A moxibustion head hangs its burner beside a robot's last axis. One part ties everything to the force sensor. Datum: the last axis, y toward the burner; angles run counter-clockwise seen from below.

- Sensor above: 76 across, 18 high, four M4 threads on a 64 circle, the first at 67.5°; a cable leaves at its centre.
- Burner axis at y = 145. A 60 °C flue, 76 across, passes through; three M4 posts below at radius 48, at 90°, 210° and 330°.
- Shell over the burner: 132 across, 127 inside, held by radial M3 screws at 15°, 135° and 255°, 7 mm above its rim.
- Cover below: radius 66 round the burner, 46 round the datum, blended by 30; M3 at ±33, 32 and ±33, 72.
- Camera: M3 at ±27, 56. Aiming unit: M3 at ±22.5, −24. Their cable comes down at 0, 94.
- Load: 10 N m, the sensor's limit.
- 400 a year.

Sensor, burner and camera must keep their places to each other, so I make one stiff piece and let all of them screw to it. Milling from 6061-T6 plate holds those places in two set-ups on a five-axis machine, and 400 a year do not pay for a die. It is anodised, because its edge shows between shell and cover.

The band is 20 mm thick and follows the cover's keyhole outline. The sensor sinks into a pocket 80 mm wide, which keeps the head short. The 7 mm floor left there takes its screws. Taken alone, 80 mm wide less the 14 mm cable hole, it has 66 × 7² / 6 = 539 mm³ and sees 10,000 / 539 = 19 MPa.

Round the flue the floor is 10 mm, for the M4 posts. The flue's hole is 84 mm, so 4 mm of air keeps the hot tube off the metal.

A collar 14 mm high and 6 thick stands up inside the shell, with half a millimetre of room at the rim, and takes its three radial screws.

The model, in build123d:

```python
"""Head bracket. z runs down along the last axis, from the wrist's centre, 149 above the sensor's top."""

import math
from build123d import *

CLEAR = {2.5: 2.7, 3: 3.4, 4: 4.5, 5: 5.5, 6: 6.6, 8: 9}
PITCH = {2.5: 0.45, 3: 0.5, 4: 0.7, 5: 0.8, 6: 1, 8: 1.25}
TOOL_FACE = 149
HEAD_OFFSET, HEAD_R, TONGUE_R, TONGUE_BLEND = 145, 66, 46, 30
SENSOR_D, SENSOR_HIGH, SENSOR_CIRCLE = 76, 18, 64
BAND_TOP, BAND_BOTTOM, UPSTAND, UPSTAND_R = 154, 174, 14, (57, 63)
SHELL_SCREW_ANGLES, SHELL_SCREW_HIGH = (15, 135, 255), 7
COVER_SCREWS = ((-33, 32), (33, 32), (-33, 72), (33, 72))
CAMERA_AT = 56
CAMERA_SCREW_SPAN = 54
AIMING_SCREWS = ((-22.5, -24), (22.5, -24))
BURNER_POST_R = 48
BURNER_POST_ANGLES = (90, 210, 330)
FLUE_HOLE = 84
UP = (Align.CENTER, Align.CENTER, Align.MIN)
DOWN = (Align.CENTER, Align.CENTER, Align.MAX)


def polar(r, angle):
    return r * math.cos(math.radians(angle)), r * math.sin(math.radians(angle))


def bolt_circle(d, count, start=0):
    return [polar(d / 2, start + k * 360 / count) for k in range(count)]


def half_section(profile):
    """The face that a turned piece is revolved from: points (radius, z)."""
    return Face(Wire.make_polygon([(r, 0, z) for r, z in profile]))


def spun(profile):
    return Solid.revolve(half_section(profile), 360, Axis.Z)


def drill_depth(d, depth):
    return depth + 2.5 * PITCH[d]


def tapped(d, depth):
    """A blind thread going from z = 0 toward -z, with the tap drill's run-out and point."""
    core = round((d - PITCH[d]) * 20) / 40
    return spun([(0, 0), (d / 2, 0), (d / 2, -depth), (core, -depth), (core, -drill_depth(d, depth)), (0, -drill_depth(d, depth) - core * math.tan(math.radians(20)))])


BURNER_AXIS = Pos(0, HEAD_OFFSET)
SENSOR_SCREWS = bolt_circle(SENSOR_CIRCLE, 4, 67.5)
BURNER_POSTS = [polar(BURNER_POST_R, a) for a in BURNER_POST_ANGLES]
CAMERA_SCREWS = [(side * CAMERA_SCREW_SPAN / 2, CAMERA_AT) for side in (-1, 1)]
BRACKET_FLOOR = TOOL_FACE + SENSOR_HIGH
BRACKET_THREADS = (([(x, y + HEAD_OFFSET) for x, y in BURNER_POSTS], 4), (AIMING_SCREWS, 3))
BRACKET_CABLE_HOLES = (((0, 0), 14), ((0, 94), 10))


def head_outline(less=0, z=0):
    """The keyhole of bracket and lower cover."""
    big, small, blend = HEAD_R - less, TONGUE_R - less, TONGUE_BLEND + less
    centre = Vector(small + blend, HEAD_OFFSET - math.sqrt((big + blend) ** 2 - (small + blend) ** 2), z)
    axis = Vector(0, HEAD_OFFSET, z)
    toward = (axis - centre).normalized()
    right = [Vector(small, 0, z), Vector(small, centre.Y, z), centre + (toward + Vector(-1, 0, 0)).normalized() * blend, centre + toward * blend]
    left = [Vector(-p.X, p.Y, z) for p in right]
    return Face(Wire([Edge.make_line(*right[:2]), Edge.make_three_point_arc(*right[1:]), Edge.make_three_point_arc(right[3], axis + Vector(0, big), left[3]), Edge.make_three_point_arc(*left[:0:-1]),
                      Edge.make_line(left[1], left[0]), Edge.make_three_point_arc(left[0], (0, -small, z), right[0])]))


def radial(angle, r, z):
    """On the burner's axis, with +z pointing outward."""
    return BURNER_AXIS * Rot(0, 0, angle) * Pos(r, 0, z) * Rot(0, 90, 0)


with BuildPart() as bracket:
    extrude(head_outline(z=BAND_TOP), BAND_BOTTOM - BAND_TOP, dir=(0, 0, 1))
    with Locations((0, HEAD_OFFSET, BAND_TOP)):  # the shell is screwed to this upstand
        Cylinder(UPSTAND_R[1], UPSTAND, align=DOWN)
    with Locations((0, HEAD_OFFSET, BRACKET_FLOOR - 3)):
        Cylinder(UPSTAND_R[0], 40, align=DOWN, mode=Mode.SUBTRACT)
        Cylinder(FLUE_HOLE / 2, 40, mode=Mode.SUBTRACT)
    with Locations((0, 0, BRACKET_FLOOR)):
        Cylinder(SENSOR_D / 2 + 2, 40, align=DOWN, mode=Mode.SUBTRACT)
    for spot, d in (*BRACKET_CABLE_HOLES, *((p, CLEAR[4]) for p in SENSOR_SCREWS)):
        with Locations(spot):
            Hole(d / 2)
    for spots, d in BRACKET_THREADS:
        with Locations(*spots):
            Hole(d / 2)
    with Locations(*[(*p, BAND_BOTTOM) for p in (*COVER_SCREWS, *CAMERA_SCREWS)]):
        add(tapped(3, 7), mode=Mode.SUBTRACT)
    with Locations(*[radial(a, UPSTAND_R[0] - 1, BAND_TOP - SHELL_SCREW_HIGH) for a in SHELL_SCREW_ANGLES]):
        Cylinder(1.5, 8, align=UP, mode=Mode.SUBTRACT)

result = bracket.part
```
